- Sits inside the steel channel that guides a robot's lift, and ties it to a cross brace so that the column cannot lean.
- Channel, inside: 164 mm wide, flanges 52 mm deep from the web's inner face (the datum).
- Rail screws come through the web in rows 60 mm apart in height; the part must lie between two rows.
- The brace lies flat underneath. It has two M8 threads, 50 mm to each side of the middle and 33 mm from the web.
- Column and brace are each fixed elsewhere first, so their holes may miss by 2 mm front to back.
- A 3.5 mm sensor lead runs up the middle, 39 mm from the web.
- Load: 1.2 kN front to back.
- 20 a year.

The brace has to hold the column where it already stands, not pull it somewhere else. So the screws pass through slots, 9 wide and 13 long, which give 2 mm either way. Friction then carries the load: two M8 at about 15 kN each and a coefficient of 0.15 hold 4.5 kN, against 1.2 kN. Each screw needs a 16 mm washer: a bare head would bear on only about 22 mm² beside the slot, at nearly 700 MPa, and sink into the plate.

The piece is a 163 × 52 mm plate of 12 mm S235 that spans the channel and is welded to it. At the full 164 mm it would have no play between the flanges, and square corners would meet the radius that a rolled or folded channel has inside, up to about 12 mm in 8 mm steel, so it could jam before it reached the web. The narrower plate has 0.5 mm of play on each side, which the weld bridges, and both corners at the web are cut off by 12 mm at 45 degrees. Its thickness of 12 mm fits easily between screw rows 60 mm apart.

A notch 30 wide and 28 deep, open at the free edge, passes the sensor lead and still leaves 24 mm of plate along the web. Slots and notch are laser-cut with the outline.

The part in CadQuery (millimetres):

```python
"""Tower rib. Across the channel, between two rows of rail screws. Its slots let the brace be clamped where the tower stands; its notch passes a limit switch's lead.
Drawn at its place in the robot's plan: the web's inner face is at y = -103, and the underside, which lies on the brace, at z = 0."""

import cadquery as cq

CLEAR = {3: 3.4, 4: 4.5, 5: 5.5, 6: 6.6, 8: 9, 10: 11, 12: 13}
TOWER_W = 180
TOWER_D = 60
TOWER_T = 8
TOWER_Y = -111
TOWER_PLATE_T = 12
BRACE_SCREW = (50, -70)
BRACE_SLIDE = 4
RIB_NOTCH = (30, 28)
RIB_PLAY = 1  # between the flanges, both sides together
RIB_CORNER = 12  # cut off at the web, clear of the channel's inner radius
TOWER_MIDDLE = TOWER_Y + TOWER_D / 2
SIDES = (-1, 1)


def brace_screws():
    return [(side * BRACE_SCREW[0], BRACE_SCREW[1]) for side in SIDES]


rib = (
    cq.Workplane("XY")
    .center(0, TOWER_MIDDLE + TOWER_T / 2)
    .rect(TOWER_W - 2 * TOWER_T - RIB_PLAY, TOWER_D - TOWER_T)
    .extrude(TOWER_PLATE_T)
    .edges("|Z")
    .edges("<Y")
    .chamfer(RIB_CORNER)
)

notch = (
    cq.Workplane("XY")
    .center(0, TOWER_Y + TOWER_D)
    .rect(RIB_NOTCH[0], 2 * RIB_NOTCH[1])
    .extrude(TOWER_PLATE_T)
    .edges("|Z")
    .fillet(8)
)

slots = (
    cq.Workplane("XY")
    .pushPoints(brace_screws())
    .slot2D(BRACE_SLIDE + CLEAR[8], CLEAR[8], 90)
    .extrude(TOWER_PLATE_T)
)

result = rib.cut(notch).cut(slots)
```
